A splash screen of mesh cloth is stretched on a tube frame beside each leg of a wash gantry. This is the frame's lowest front bar, 300 a year.

Seen from above, the datum is the leg's centreline, with the lane running lengthwise.
- The bar starts on a flat steel lug whose face is parallel to the lane, 100 mm out. A 14 mm hole in the lug opens into the bar; once the frame is bolted on, the lug lies flat against the leg, which covers the hole.
- It runs outward at 25° from square to the lane and meets the frame's side bar 570 mm out. That bar leans 2° inward from the lane's direction.
- The side bar and the corner's upright are 30 mm square tube. All joints are welded.
- Two cloth straps, 8 mm wide, go round the bar 163 and 443 mm from its start.
- A storm pulls on it with about 0.2 kN through the straps.
- Spray, salt and frost.

At the corner the bar has to meet a 30 mm square tube face to face, so it takes the same outside size. Strength leaves the wall open: 0.2 kN in the middle of 519 mm gives 26 N m, or about 14 MPa with a 2 mm wall. I saw it from 30 × 30 × 2 mm S235 tube.

Its centreline is (570 − 100) / cos 25° = 519 mm long. The start is cut at 25° to lie flat on the lug. The two bars turn through 67° at the corner, so the other end has half of that, 33.5°.

Both ends are welded, and the frame is galvanised afterwards. The start opens through the lug's 14 mm hole, the other end into the side bar. Two 8 mm vents, 50 mm from the ends, also let air and zinc through. They are on the side away from the cloth and clear of both straps.

A 10 mm hole in the underside, 15 mm from the corner, drains the bar. It lies level, the leg covers the lug's hole, and the vents' lower edges are 13 − 4 = 9 mm above the floor of the bore, so without the drain salty spray would stand 9 mm deep in it.

The left and right frames take the same bar, turned over, so the top has the same hole. Both are drilled before welding. The upper one opens into the corner's upright, and drains that too. The upright's bore starts 22 mm from the corner and the hole reaches back to 15 + 5 = 20 mm; at 25 mm it would run into the upright's weld.

The model, in CadQuery:

```python
"""Low screen slant. It lies along z, from the middle of its cut face on the lug; +x points to the cloth's side."""

import math
import cadquery as cq

SMALL_VENT, DRAIN = 8, 10


def rhs(w, h, wall):
    return {"w": w, "h": h, "wall": wall, "r": 2 * wall}


RAIL_X = 1925
BOGIE_W = 190
POST = rhs(50, 50, 3)
FRAME = rhs(30, 30, 2)
SCREEN_X = 2495
SCREEN_SLANT, SCREEN_TAPER = 25, 2  # degrees: this bar from square to the lane, the side bar from the lane
SCREEN_LUG = (40, 100, 5)
POST_OUT, BOGIE_OUT = RAIL_X + POST["w"] / 2, RAIL_X + BOGIE_W / 2
SLANT_LENGTH = (SCREEN_X - POST_OUT - SCREEN_LUG[2]) / math.cos(math.radians(SCREEN_SLANT))
LOW_SLANT_CUT = (BOGIE_OUT - POST_OUT) / math.cos(math.radians(SCREEN_SLANT))
CORNER_MITRE = (90 + SCREEN_TAPER - SCREEN_SLANT) / 2

length = SLANT_LENGTH - LOW_SLANT_CUT
vents, drain = 50, 15
w, h, wall, r = FRAME["w"], FRAME["h"], FRAME["wall"], FRAME["r"]
over = w


def rounded_bar(w, h, r):
    """A solid bar with rounded corners, long enough for the mitres."""
    return (
        cq.Workplane("XY", origin=(0, 0, -over))
        .rect(w, h)
        .extrude(length + 2 * over)
        .edges("|Z")
        .fillet(r)
    )


bar = rounded_bar(w, h, r).cut(rounded_bar(w - 2 * wall, h - 2 * wall, r - wall))

# mitres at the start and the end
start_rise = w * math.tan(math.radians(SCREEN_SLANT))
end_rise = w * math.tan(math.radians(CORNER_MITRE))
mitred = (
    cq.Workplane("XZ")
    .polyline([(-w, start_rise), (w, -start_rise), (w, length + end_rise), (-w, length - end_rise)])
    .close()
    .extrude(h, both=True)
)

vent_holes = (
    cq.Workplane("YZ", origin=(-w / 2, 0, 0))
    .pushPoints([(0, vents), (0, length - vents)])  # the upper hole opens into the upright
    .circle(SMALL_VENT / 2)
    .extrude(wall + 1)
)

# either wall may be the underside: the left and right frames take the same bar, turned over
drain_holes = (
    cq.Workplane("XZ")
    .center(0, length - drain)
    .circle(DRAIN / 2)
    .extrude(h, both=True)
)

result = bar.intersect(mitred).cut(vent_holes).cut(drain_holes)
```
